A heated wafer chuck has to be insulated from the metal guard dish beneath it, and yet be heated through it. This part lies between the two.

Above it is the flat underside of the aluminium chuck, 158 mm in diameter. Below is the flat floor of the dish, 161 mm wide inside its skirt. Three M4 plastic screws pass up into the chuck on a 72 mm radius, at 90°, 210° and 330°. Three 3 mm wafer pins stand on a 32 mm radius at the same angles, and the chuck slides up and down past them.

A 250 W heater, 130 mm in diameter, under the dish brings the chuck to 130 °C; no more than 2 K may be lost across your part. The chuck carries up to 200 V while very small currents are measured. Needles press on the wafer with up to 100 N, as far as 75 mm off centre, and the chuck must stay level. Yearly need: 100.

Few materials insulate at 130 °C and also conduct heat well; alumina does both. At about 25 W/mK, 250 W through 2 mm and the 0.0133 m² over the heater costs 250 × 0.002 / (25 × 0.0133) = 1.5 K. A machinable glass ceramic at 1.5 W/mK would cost 25 K.

The disc is cut from alumina tape, fired, and then ground flat and parallel, because the chuck's level depends on it. At 158 mm it supports the chuck out to its rim and stays 1.5 mm clear of the dish's skirt. Over 2 mm, 200 V is only 0.1 kV/mm.

All six holes are 5.5 mm. Round the M4 screws that leaves 0.75 mm on each side. Heated by 110 K, the aluminium grows about 16 × 10⁻⁶ × 110 × 72 = 0.13 mm more than the ceramic at the screws' radius, so they never press on the holes' edges. The wafer pins pass with 1.25 mm to spare.

CAD program (FreeCAD, mm):

```python
"""Chuck isolator. Parts chuck from guard, and passes the heat."""

import math
import FreeCAD as App
import Part
from FreeCAD import Vector


def polar(radius, angle, z=0):
    return Vector(radius * math.cos(math.radians(angle)), radius * math.sin(math.radians(angle)), z)


CLEAR = {3: 3.4, 4: 4.5, 5: 5.5, 6: 6.6, 8: 9, 10: 11}
CHUCK_D = 158
ISOLATOR_T = 2
CHUCK_SCREWS = [polar(72, a) for a in (90, 210, 330)]
WAFER_PINS = [polar(32, a) for a in (90, 210, 330)]


isolator = Part.makeCylinder(CHUCK_D / 2, ISOLATOR_T)
holes = [Part.makeCylinder(CLEAR[5] / 2, ISOLATOR_T, p) for p in CHUCK_SCREWS + WAFER_PINS]
isolator = isolator.cut(holes)

result = isolator
Part.show(result)
```
